The far-end unit of a network cable tester is stored in a pocket of the instrument. Two identical halves enclose it, so 16,000 are needed a year; design the half.

All depths run from the centre of the unit's outer face. The pocket ends at 34.2, where it is 18.7 x 16.5 mm, and widens slightly toward its mouth; the instrument's side wall begins at 5, so the first 5 mm stay outside for the fingers. Both walls that are 18.7 apart have a recess from 28.4 to 31.6 deep, reaching 11.6 mm from the centre line. Along the 16.5 mm, each recess runs at least 5 mm to either side of the centre line.

Inside sits an RJ45 jack, 15.8 mm wide (along the 18.7) x 13.3 x 15 deep, its mouth toward the outer face. Behind it is a 1 mm board of the same outline.

The unit must stay in when shaken or dropped from 1 m, and come out by hand at 5 to 20 N. Plugging in a cable must not push the jack back.

Each half is a PC-ABS moulding with 1.2 mm walls, split across the jack's width. Assembled, the unit measures 34.2 x 18.4 x 16.2 mm and slides with 0.15 mm of play a side at the pocket's end.

The pocket's recesses invite a sprung catch, and the wall itself can supply it. Slots free an arm 12.2 mm long and 9 mm wide, with a bump 0.8 mm high near its tip. The bump engages by 0.6 mm. Bending that far at 10.5 mm from the root strains the arm by 1.5 x 1.2 x 0.6 / 10.5² = 1%, which PC-ABS takes repeatedly. Two arms with 35 degree ramps let go at about 10 N, still to be tested.

That suits the hand but not the fall. The unit weighs about 7 g. A 1 m drop onto the pocket's side, stopped within 2 mm, loads it with 1000 / 2 = 500 times its weight on average, 0.007 x 9.81 x 500 = 34 N, and with about 70 N at the peak. The catch lets go, and one set at the 20 N limit would too. So a strap across the unit's outer face has to take the fall, opened by hand before the pull.

The designer of the instrument's case is asked for this strap: a TPE tongue 16 mm wide and 2 mm thick, moulded with the rear bumper and hung by a hole on a hook on the side wall. The hook's lip points away from the unit, so the unit's pull draws the strap in under the lip, and the hand opens it by stretching it over the lip. At the hole the strap is wider, so that 16 mm of TPE remain there too. Its ends slant back at 45 degrees or steeper, so 70 N on the unit pulls each with at most 70 / (2 x sin 45°) = 50 N, or 50 / (16 x 2) = 1.6 MPa. TPE of 70 Shore A tears at about 5 MPa or more, and stretches by about half at 1.6 MPa. Some 35 mm of free strap then grows by 17.5 mm and lets the unit out by at most 17.5 / (2 x sin 45°) = 12 mm. It sits 29 mm deep, so it stays in, and the strap draws it back. The model doesn't have this strap yet. The instrument needs it before the half is made: without the strap the half doesn't meet the drop.

The half suits the strap as it is. The strap crosses the face along the 16.2 mm and bears on the edges beside the jack's mouth, which are rounded to 1.5 mm. The two sides that the fingers grip stay free.

A rib behind the board takes the push of a plug. A ridge 0.8 mm high near the outer face gives the fingertips hold.

A tongue and a groove on the end wall lie on opposite sides of the centre, so two equal halves locate each other. A small V-shaped bead on one long wall melts in ultrasonic welding.

CAD program (OpenSCAD, mm):

```openscad
// Remote shell. Either half of the remote, with its detent arm.

$fn = 96;

SHUT_OFF = 3;
JACK = [15.8, 13.3, 15];
REMOTE = [34.2, 16.2, 9.2];
REMOTE_WALL = 1.2;
REMOTE_BOARD_T = 1;
ARM_ROOT = -19;
ARM_TIP = -31.2;
ARM_WIDTH = 9;
DETENT_X = -29.5;
DETENT = 0.8;
DETENT_L = 2.4;

length = REMOTE[0];
height = REMOTE[1];
half = REMOTE[2];
w = REMOTE_WALL;
draft = 0.5;
eps = 0.01;

// Hull of one child at each corner of a rounded rectangle
module corners(x_size, y_size, radius) {
    hull()
        for (x = [-1, 1], y = [-1, 1])
            translate([x * (x_size / 2 - radius), y * (y_size / 2 - radius), 0])
                children();
}

// Drafted blocks, sized at z = 0; root continues the draft below it
module rounded(x_size, y_size, radius, h, taper, root = 0) {
    corners(x_size, y_size, radius)
        translate([0, 0, -root])
            cylinder(h = h + root,
                     r1 = radius + root * tan(taper),
                     r2 = radius - h * tan(taper));
}

module tapered(x_size, y_size, h, taper, root = 0) {
    x = x_size + 2 * root * tan(taper);
    y = y_size + 2 * root * tan(taper);
    inset = (h + root) * tan(taper);
    translate([0, 0, -root])
        linear_extrude(height = h + root, scale = [1 - 2 * inset / x, 1 - 2 * inset / y])
            square([x, y], center = true);
}

// The jack's mouth, and the groove for the other half's tongue.
module remote_openings() {
    translate([8, 0, 0])
        tapered(20, JACK[1] - 1.2, JACK[0] / 2 - 1.3, SHUT_OFF, root = eps);
    translate([-length - 8, -3.5, 0])
        tapered(20, 3.1, 1.3, SHUT_OFF, root = eps);
}

// Drafted outside, with a fillet around the top
module body(radius = 1.5, fillet = 0.8, steps = 24) {
    arc_z = half - fillet;
    arc_r = radius - arc_z * tan(draft) - fillet / cos(draft);
    arc = [
        for (i = [0 : steps])
            let (a = draft + (90 - draft) * i / steps)
                [arc_r + fillet * cos(a), arc_z + fillet * sin(a)]
    ];
    translate([-length / 2, 0, 0])
        corners(length, height, radius)
            rotate_extrude()
                polygon(concat([[0, 0], [radius, 0]], arc, [[0, half]]));
}

module cavity() {
    translate([-length / 2, 0, 0])
        rounded(length - 2 * w, height - 2 * w, 0.2, half - w, draft, root = eps);
}

module rib() {
    translate([-w - JACK[2] - REMOTE_BOARD_T - 0.7 - 0.5, -(height - w) / 2, half - w - 0.7])
        cube([1, height - w, 0.7 + eps]);
}

// The slot leaves the arm standing, joined at its root
module slot() {
    translate([0, 0, half - w - eps])
        linear_extrude(height = w + 2 * eps)
            difference() {
                translate([ARM_TIP - 1, -ARM_WIDTH / 2 - 1])
                    square([ARM_ROOT - ARM_TIP + 1, ARM_WIDTH + 2]);
                translate([ARM_TIP, -ARM_WIDTH / 2])
                    square([ARM_ROOT - ARM_TIP + eps, ARM_WIDTH]);
            }
}

module detent() {
    detent_top = DETENT_L / 2 - DETENT / tan(35);
    translate([DETENT_X, 0, half])
        rotate([90, 0, 0])
            linear_extrude(height = ARM_WIDTH - 3, center = true)
                polygon([
                    [-DETENT_L / 2, -eps],
                    [DETENT_L / 2, -eps],
                    [DETENT_L / 2, 0],
                    [detent_top, DETENT],
                    [-detent_top, DETENT],
                    [-DETENT_L / 2, 0]
                ]);
}

// A ridge for the fingertips
module ridge() {
    translate([-1.8, 0, half])
        rounded(1.6, height - 4, 0.5, 0.8, 15, root = eps);
}

// A tongue on the end wall locates the halves
module tongue() {
    translate([w / 2 - length, 3.5, 0])
        hull() {
            mirror([0, 0, 1])
                tapered(w, 3, 1.2, SHUT_OFF);
            // Root, sunk into the wall
            cube([w - 2 * eps, 3 - 2 * eps, 2 * eps], center = true);
        }
}

// The energy director on one long wall melts into the other half
module director() {
    translate([-length / 2, (height - w) / 2, 0])
        rotate([90, 0, 90])
            linear_extrude(height = length - 4, center = true)
                polygon([[-0.25, eps], [-0.25, 0], [0, -0.3], [0.25, 0], [0.25, eps]]);
}

union() {
    difference() {
        body();
        cavity();
        remote_openings();
        slot();
    }
    rib();
    detent();
    ridge();
    tongue();
    director();
}
```
